The cutting robot's lift carriage needs an end stop at the top and bottom of its mast. Design the bracket that holds the rubber buffer and the limit switch; 120 a year. The upper one is mounted the other way up.

Datum is the middle of the mast's face, which is 40 mm wide and of 304 steel. The buffer's axis is parallel to the mast and 48 mm out from this face. The buffer is 25 mm across with an M6 stud 10 mm long. The switch, M12 × 1 with a nut 18 mm across flats, stands at the same distance out, 32 mm to one side.

If the drive runs on into the stop, its 1,200 N, the carriage's weight of 370 N and the impact come to 2.5 kN on the buffer. The column is dry inside.

The mast is a 60 × 40 mm tube with 3 mm walls and 4 mm corner radii. The lift's rail stands on a steel bar, 30 mm wide and 12 mm thick, along the middle of the mast's face; each end of the bar is 1 mm from a lug's buffer side. The buffer is to stop the carriage by the edge of its 12 mm plate, whose middle is 48 mm out. The end caps of the rail's blocks stand 3.75 mm past this edge and reach 40.5 mm out from the mast.

This is a short cantilever: 2.5 kN at 48 mm from the mast. I make it from a flat plate whose edge is welded to the mast, laser cut from 304 steel like the mast itself.

The root is 32 mm wide, as wide as the flat between the mast's rounded corners. At 12 mm thick the bending stress is 2,500 × 48 / 768 = 156 MPa, under the 205 MPa yield. At 10 mm it would be 225 MPa and the lug would bend.

The load pulls at the root's buffer side, and a bar's end 1 mm away leaves no room for a fillet there. With 4 mm fillets on the other three sides alone, the weld's section modulus would be 290 mm³ and its stress 120,000 / 290 = 414 MPa, twice the yield. So I ask the frame's designer to set both lugs 8 mm further from the bar's ends, 9 mm in all, and to have them welded before the bar, with 4 mm fillets along both long sides. The stress is then 120,000 / 14.8 / (32 × 2.8) = 90 MPa. The mast's 3 mm wall takes 205 × 3² × 12 × 7.64 = 169 N·m by yield lines, against 120 N·m here.

Against the bare plate, the buffer would also meet the wrong part first. Its near side is 35.5 mm out, so it overlaps the rail block's end cap by 5 mm and could break it in the 3.75 mm before the plate arrives. So I ask the carriage's designer for two steel strikers, 8 × 25 × 60 mm, one on the plate's top edge and one on its bottom edge, each over its buffer and switch. A step in the side against the plate, 5 mm deep and 6.5 mm wide along the edge toward the mast, clears the cap and leaves 3 mm of steel between it and the buffer. Their 8 mm make up for the lugs' move, so the carriage still meets the buffers at the same heights. Neither change is made yet, and until both are, the stop is not fit for use. The lug's own shape suits both changes, and the model below draws it alone.

The 12 mm also takes the whole 10 mm stud in an M6 thread. An M12 × 1 thread beside it lets the switch be set in depth and locked with its nut. Both threads are cut in a jig after the laser.

From the root the outline slopes out at 45° to reach the switch. The plate is flat and drilled through, so the same piece works turned over.

CAD program (CadQuery, mm):

```python
"""Buffer lug. x = 0 is the outer face of the rail's bar, so the mast's face is at x = 12 and the lug points to -x. The buffer stands on z = 0, with the plate below it. The bar is to end at z = 9 and to be welded on after the lug."""

import cadquery as cq

RAIL_20 = dict(w=20, h=17.5, pitch=60, screw=5, head=9.5, sink=8.5, top=30, gap=4.6, bw=44, bl=77.5, steel=50.5, along=36, across=32, deep=6)
PLATE = 12  # thickness of the carriage's plate; the buffer's axis lies in its middle
PAD_T = 12

LUG_T = 12

x = -RAIL_20["top"] - PLATE / 2
lug = (
    cq.Workplane("XY")
    .polyline([(PAD_T, -16), (PAD_T, 16), (x + 16, 48), (x - 18, 48), (x - 18, -16)])
    .close()
    .extrude(-LUG_T)
    .edges("|Z")
    .edges("<X or >Y")
    .fillet(5)
    .pushPoints([(x, 0)])
    .hole(6)
    .pushPoints([(x, 32)])
    .hole(12)
)

result = lug
```
